Between a robot's shoulder reducer and its upper arm sits an output flange, which also runs in the joint's oil seal. Datum: reducer output face, z outward.

- Reducer: output disc Ø76 with twelve M4 threads on a 57 mm circle; fixed body Ø90 below z = -1. Its input shaft, Ø35, spins in the middle and stands up to z = 1. The fixed M4 heads that hold the reducer lie on a 102 mm circle and reach up to z = -8.
- Seal: 110 × 130 × 8, from z = -5 to 3, in a fixed mouth that ends at z = 3. The flange enters its lip from outside.
- Arm: recess Ø134 from z = 3.5 to 14; twelve M5 screws on a 124 mm circle and a Ø5 dowel on the same circle, midway between two of them.
- Cable tube: pressed into Ø29, with a barb that springs out at z = 1.6 to 3.9.
- Torque 157 N m at peak and 230 N m for a moment, with 7.6 kN across the axis in an overrun.
- Speed 187°/s, indoors, greased. Yearly need: 1,000.

A rubber lip runs on this part for its whole life, so the track must be hard and smooth. C45 steel can be hardened there and ground; aluminium would wear. Everything but the holes is round, so it is turned and then drilled.

The Ø110 track is the outside of a skirt that reaches 7 mm below the output face. The skirt's bore is 93 mm, to clear the fixed body. Its end has a 25° ramp, which opens the lip as the flange goes in.

The arm's pilot is 133.85 mm, an easy fit in its recess, and the dowel sets the angle.

The M4 heads are sunk so that 7 mm of steel stays under them. At 230 N m each screw must hold 230 / (12 × 0.0285) = 0.67 kN, or 4.5 kN of preload at a friction of 0.15; a shallow rim round the Ø76 disc takes the load across. The centre hole widens to 30.5 mm behind its Ø29 grip, so the tube's barb can spring out.

The part in FreeCAD (millimetres):

```python
"""J2 flange. Here z = 0 is the reducer's mounting seat; the output face, the brief's datum, lies at z = 21."""

import math
import FreeCAD as App
import Part
from FreeCAD import Vector

SEAM_GAP = 0.5
PLAY, LINK_PLAY = 0.04, 0.15  # of a pilot in a bored recess, and of a flange in its link; taken off the pilot
CLEARANCE = {2.5: 2.9, 3: 3.4, 4: 4.5, 5: 5.5, 6: 6.6, 8: 9}
COUNTERBORE = {3: 6.5, 4: 8, 5: 9, 6: 11}
DOWEL_D = 5
UNIT_25 = dict(body=90, out_z=21, bore=29, shaft=35, out_d=76, out_pcd=57, out_n=12, out_m=4, seal=(110, 130))
MOUTH = 3
FLANGE_T = 14
FLANGE_GRIP = 7
SKIRT_DROP, SEAL_RAMP = 7, (2.25, 25)  # a flange's skirt enters the seal's lip by a ramp of this height and angle
J2_FLANGE_D = 134
J2_SCREW_R = 62
J2_SCREW_M = 5
HUB_SCREWS = 12


def polar(r, angle, z=0):
    return Vector(r * math.cos(math.radians(angle)), r * math.sin(math.radians(angle)), z)


def ring_of(pcd, count, z=0):
    return [polar(pcd / 2, 360 * k / count, z) for k in range(count)]


def spun(profile):
    """A profile of (radius, height) turned about the Z axis."""
    points = [Vector(r, 0, z) for r, z in profile]
    face = Part.Face(Part.makePolygon(points + points[:1]))
    return face.revolve(Vector(0, 0, 0), Vector(0, 0, 1), 360)


def drill_point(d, angle=140):
    return d / 2 / math.tan(math.radians(angle / 2))


def stepped(steps, lead, inside=False):
    """The line (radius, z) along a row of steps, with a chamfer on every outside corner."""
    line, way = [], 1 if inside else -1
    for k, (d, low, high) in enumerate(steps):
        for z, toward, beside in ((low, 1, k - 1), (high, -1, k + 1)):
            proud = not 0 <= beside < len(steps) or way * (steps[beside][0] - d) > 2 * lead
            line += [(d / 2 + way * lead, z), (d / 2, z + toward * lead)][::toward] if proud else [(d / 2, z)]
    return line


# An output flange in its reducer's coordinates, with the seal's hardened and ground track
unit = UNIT_25
face, low, top = unit["out_z"], unit["out_z"] - SKIRT_DROP, unit["out_z"] + FLANGE_T
seam = face + MOUTH + SEAM_GAP
seal_d = unit["seal"][0]
outer = stepped([(seal_d, low, seam), (J2_FLANGE_D - LINK_PLAY, seam, top)], 0.3)
height, angle = SEAL_RAMP
outer[:2] = [(seal_d / 2 - height, low), (seal_d / 2, low + height / math.tan(math.radians(angle)))]
inner = stepped([(unit["body"] + 3, low, face - 0.8),
                 (unit["out_d"] + PLAY, face - 0.8, face),
                 (unit["shaft"] + 1.5, face, face + 1.6),
                 (unit["bore"] + 1.5, face + 1.6, face + 4),
                 (unit["bore"], face + 4, top)], 0.3, inside=True)
flange = spun(outer + inner[::-1])

cuts = []

# Output screws and their seats
seat = face + FLANGE_GRIP
for point in ring_of(unit["out_pcd"], unit["out_n"]):
    cuts.append(Part.makeCylinder(COUNTERBORE[unit["out_m"]] / 2, top - seat + 1, point + Vector(0, 0, seat)))
    cuts.append(Part.makeCylinder(CLEARANCE[unit["out_m"]] / 2, FLANGE_GRIP + 1, point + Vector(0, 0, face - 0.5)))

# Link screws
for point in ring_of(2 * J2_SCREW_R, HUB_SCREWS, seam - 1):
    cuts.append(Part.makeCylinder(J2_SCREW_M / 2, top - seam + 2, point))

# Dowel
r, depth = DOWEL_D / 2, 6
core = r - 0.1
dowel = spun([(0, -depth - 1 - drill_point(2 * core)), (core, -depth - 1), (core, -depth), (r, -depth), (r, 1), (0, 1)])
cuts.append(dowel.translated(polar(J2_SCREW_R, 255, top)))

result = flange.cut(cuts)
Part.show(result)
```
